- Top of an outrunner motor's rotor: joins magnet ring, shaft and propeller. 6,000 a year.
- Heights in mm above the motor's mounting face.
- Steel flux ring: outside 33.2, bore 30.40 H7, upper end at 15.7.
- Fourteen magnets inside the ring, each 20° wide, from radius 14.2 to 15.2. Their upper ends are at 13.5. They must be evenly spaced.
- Shaft: 6.03 seat from 17 to 20.3, with a 7.4 collar below it.
- Propeller hub, 13 across, sits at 20.5.
- The windings below reach 15.1 high at radius 12.8, and need cooling air.
- Peak torque 0.30 N m, up to 21,500 rpm, −15 to 40 °C. The ring must stay tight and concentric.

Low mass at high speed suggests aluminium, and 7075-T6 has the strength for thin spokes. Spigot, shaft bore and crown are turned in one chucking, so ring, shaft and propeller share one axis. Milling adds the vents and teeth.

The spigot is 30.47 mm h6, which gives 0.029 to 0.070 mm of interference in the ring. At −15 °C aluminium shrinks 0.012 mm more than steel, so at least 0.017 mm remains at standstill. The 6.00 mm bore is likewise a press fit on the shaft.

Eight spokes, 1.6 mm wide, leave large vents over the windings. Peak torque puts 2.6 N on each spoke's outer end. Over 7 mm that bends the 3.4 mm deep root to about 13 MPa.

The spigot's lower end, at 13.5 mm, is a stop for the magnets. Fourteen teeth below it, 1.35 mm wide and 1.5 mm high, fit the gaps between magnets and space them without a jig.

The part in FreeCAD (millimetres):

```python
"""Bell."""

import FreeCAD as App
import Part
from FreeCAD import Vector

STATOR_H = 6.5
STATOR_Z = 6.75
POLES = 14
MAGNET_H = 7
MAGNET_ARC = 20
RING_D = 33.2
RING_TOP = 15.7
RING_WALL = 1.4  # carries the magnets' flux below the steel's knee
RING_BORE = RING_D - 2 * RING_WALL
SPIGOT_Z, SPIGOT_BORE = STATOR_Z + (STATOR_H + MAGNET_H) / 2, 28.8  # the magnets butt on the spigot's end
COMB_W, COMB_H, COMB_ANGLE = 1.35, 1.5, (MAGNET_ARC + 360 / POLES) / 2  # a tooth stands between each two magnets
BELL_RIM, BELL_SHOULDER = 16.2, (15.6, 17)
HUB_Z, HUB_BORE, SEAT_Z, SEAT_D, BELL_FLOOR_D = 17, 6, 20.5, 13, 12
SPOKES, SPOKE_W, VENT_IN, VENT_OUT, VENT_R = 8, 1.6, 7.3, 14.3, 1.1
LEAD = 0.3
SPIGOT_D = RING_BORE + 0.07

Z = Vector(0, 0, 1)


def section(points):
    """A half section (radius, height) to revolve about Z."""
    corners = [Vector(r, 0, z) for r, z in points]
    return Part.Face(Part.makePolygon(corners + corners[:1]))


def bell_vents():
    ring = Part.makeCylinder(VENT_OUT, SEAT_Z).cut(Part.makeCylinder(VENT_IN, SEAT_Z))
    spoke = Part.makeBox(2 * VENT_OUT, SPOKE_W, SEAT_Z + 2, Vector(0, -SPOKE_W / 2, -1))
    vents = ring.cut([spoke.rotated(Vector(), Z, i * 360 / SPOKES) for i in range(SPOKES)])
    return [v.makeFillet(VENT_R, [e for e in v.Edges if e.BoundBox.ZLength > SEAT_Z / 2]) for v in vents.Solids]


bore, spigot = HUB_BORE / 2, SPIGOT_D / 2
bell = section([(bore, SEAT_Z), (bore, HUB_Z + LEAD), (bore + LEAD, HUB_Z), (BELL_FLOOR_D / 2, HUB_Z), (SPIGOT_BORE / 2, RING_TOP), (SPIGOT_BORE / 2, SPIGOT_Z),
                (spigot - LEAD / 2, SPIGOT_Z), (spigot, SPIGOT_Z + LEAD), (spigot, RING_TOP), (RING_D / 2, RING_TOP), (RING_D / 2, BELL_RIM), BELL_SHOULDER, (SEAT_D / 2, SEAT_Z)]).revolve(Vector(), Z, 360)
bell = bell.cut(bell_vents())

comb_base = Vector(0, 0, SPIGOT_Z - COMB_H)
comb_ring = Part.makeCylinder(spigot - LEAD / 2, COMB_H, comb_base).cut(Part.makeCylinder(SPIGOT_BORE / 2, COMB_H, comb_base))
tooth = Part.makeBox(4, COMB_W, COMB_H, Vector(SPIGOT_BORE / 2 - 2, -COMB_W / 2, SPIGOT_Z - COMB_H))
comb = [tooth.rotated(Vector(), Z, COMB_ANGLE + i * 360 / POLES).common(comb_ring) for i in range(POLES)]

result = bell.fuse(comb).removeSplitter()
Part.show(result)
```
